Sparks from a laser cut fly up at the rails and screw of the head's vertical axis, about 30 mm above the sheet, and a cover has to shut that axis from below. Taking the carriage's front face and its middle as datum, the carriage is 130 mm wide; folded tabs of two side covers form the plane to close, from ±51 mm outward, and above them lies the end strip of a bellows, with M3 threads at ±56 mm, 33 mm forward, and its front at 37 mm. Two grease nipples point down at ±38 mm, 20 mm forward, and come within 11 mm of that plane when the slide is lowest, or 3 mm if it overruns by 4 mm to its buffer and crushes that by 3.8 mm; they are greased every 500 hours with the cover in place. The carriage accelerates at 4.9 m/s², and 300 covers are used a year.

Only a flat plate is needed, since the tabs already give it a plane to lie on. I cut it from 1.5 mm stainless 304. It stays bare, so there is no paint for spatter to burn off, and at under 60 g (13 x 3.7 x 0.15 cm x 7.9 g/cm³) it adds nothing that the drive would feel.

It is 130 mm wide like the carriage, and runs from 0.2 mm before the carriage's face to the front of the bellows. The small gap lets it go in without rubbing.

Two 3.4 mm holes near the front corners take M3 screws, which pass through the tabs into the bellows' strip and so hold all three together.

Two 7 mm holes lie straight under the grease nipples. A slim gun nozzle reaches up through them when the slide is down, so greasing doesn't mean taking the cover off. Left open, at 38 mm² each, they would let sparks fly through at the nipples and rails, so I shut each with a push-in silicone plug for a 7 mm hole in 1.5 mm sheet. It comes out only for greasing, and a scorched one is renewed then. It stands no more than 2 mm above the plate, as the nipples come down to 3 mm (11 - 4 - 3.8) if the slide overruns, and its head hangs no more than 3 mm below, to pass over the clamps that hold the sheet.

CAD program (build123d, mm):

```python
"""Spatter plate. Shuts the Z axis from below, with a push-in silicone plug in each of its two large holes; unplugged, they let a grease gun reach the lower blocks.

x = 0 is the carriage's middle and y = 0 its front face, with forward at -y; the tabs' plane lies at z = -65.
"""

import math
from typing import NamedTuple
from build123d import *

RIGHT, LEFT, BACK, FRONT, UP, DOWN = (Vector(v) for v in ((1, 0, 0), (-1, 0, 0), (0, 1, 0), (0, -1, 0), (0, 0, 1), (0, 0, -1)))
CUT = Mode.SUBTRACT
THREAD_LOCK = ", thread lock"  # on short screws that the moving carriage shakes


def both(half, mid=0):
    return (mid - half, mid + half)


def grid(xs, ys, zs):
    """All points with these coordinates; each is one number or several."""
    xs, ys, zs = (v if isinstance(v, (list, tuple)) else [v] for v in (xs, ys, zs))
    return [Vector(x, y, z) for x in xs for y in ys for z in zs]


def seat(at, z_way, x_way=None):
    return Location(Plane(at, x_dir=x_way, z_dir=z_way))


def point_in(frame, at):
    return (frame * Pos(Vector(at))).position


def way_in(frame, way):
    return point_in(frame, way) - frame.position


class Screws(NamedTuple):
    """Like screws: where their heads bear, the way they are driven, and the thickness that they clamp."""

    head: str
    d: int
    length: int
    at: list
    way: Vector
    grip: float
    lock: str = ""

    def within(self, *frames):
        return self._replace(at=[point_in(f, p) for f in frames for p in self.at], way=way_in(frames[0], self.way))


CLEARANCE = {3: 3.4, 4: 4.5, 4.2: 4.5, 5: 5.5, 6: 6.6, 8: 9}
COUNTERBORE = {3: 6.5, 4: 8, 5: 9.5, 6: 11, 8: 14.5}
SKIN = 1.5
PLATE = 3
CORNER_GAP = 0.2
BLOCK_H = 28
CARRIAGE_HALF = 65
NIPPLE_H = 20
GREASE_HOLE = 7
Z_RAIL_X = 38
CARRIAGE_Z = (-67, 197)
SLIDE_T = 10
Z_BELLOWS_H = (28.5, 37)
Z_COVER_Z = (-65, CARRIAGE_Z[1])
Z_ENDS = [seat(UP * z + way * SKIN, FRONT, way) for z, way in zip(Z_COVER_Z, (UP, DOWN))]
Z_END_SCREWS = [Screws("Button", 3, math.ceil(grip + PLATE), grid(-grip, both(56), BLOCK_H + SLIDE_T / 2), RIGHT, grip, THREAD_LOCK) for grip in (2 * SKIN, SKIN)]


def block(xs, ys, zs, mode=Mode.ADD, r=0, along=Axis.Z):
    """A box between these coordinates; r rounds its edges along one axis."""
    low = Vector(min(xs), min(ys), min(zs))
    box = Solid.make_box(*(Vector(max(xs), max(ys), max(zs)) - low), Plane(low))
    add(box.fillet(r, box.edges().filter_by(along)) if r else box, mode=mode)


def rods(points, way, d, span, mode=Mode.ADD):
    """A cylinder at each point, over span (a length, or from and to) along way."""
    start, end = span if isinstance(span, tuple) else (0, span)
    add([Solid.make_cylinder(d / 2, end - start, Plane(Vector(p) + way * start, z_dir=way)) for p in points], mode=mode)


def holes(points, way, d, span):
    rods(points, way, d, span, CUT)


def clear(screws, sunk=0):
    """Clearance holes, counterbored from sunk above the heads' seats."""
    holes(screws.at, screws.way, CLEARANCE[screws.d], screws.grip)
    if sunk:
        holes(screws.at, -screws.way, COUNTERBORE[screws.d], sunk)


with BuildPart() as plate:
    block(both(CARRIAGE_HALF), (-Z_BELLOWS_H[1], -CORNER_GAP), (Z_COVER_Z[0] - SKIN, Z_COVER_Z[0]), r=2)
    holes(grid(both(Z_RAIL_X), -NIPPLE_H, Z_COVER_Z[0]), DOWN, GREASE_HOLE, SKIN)
    clear(Z_END_SCREWS[0].within(Z_ENDS[0]))

result = plate.part
```
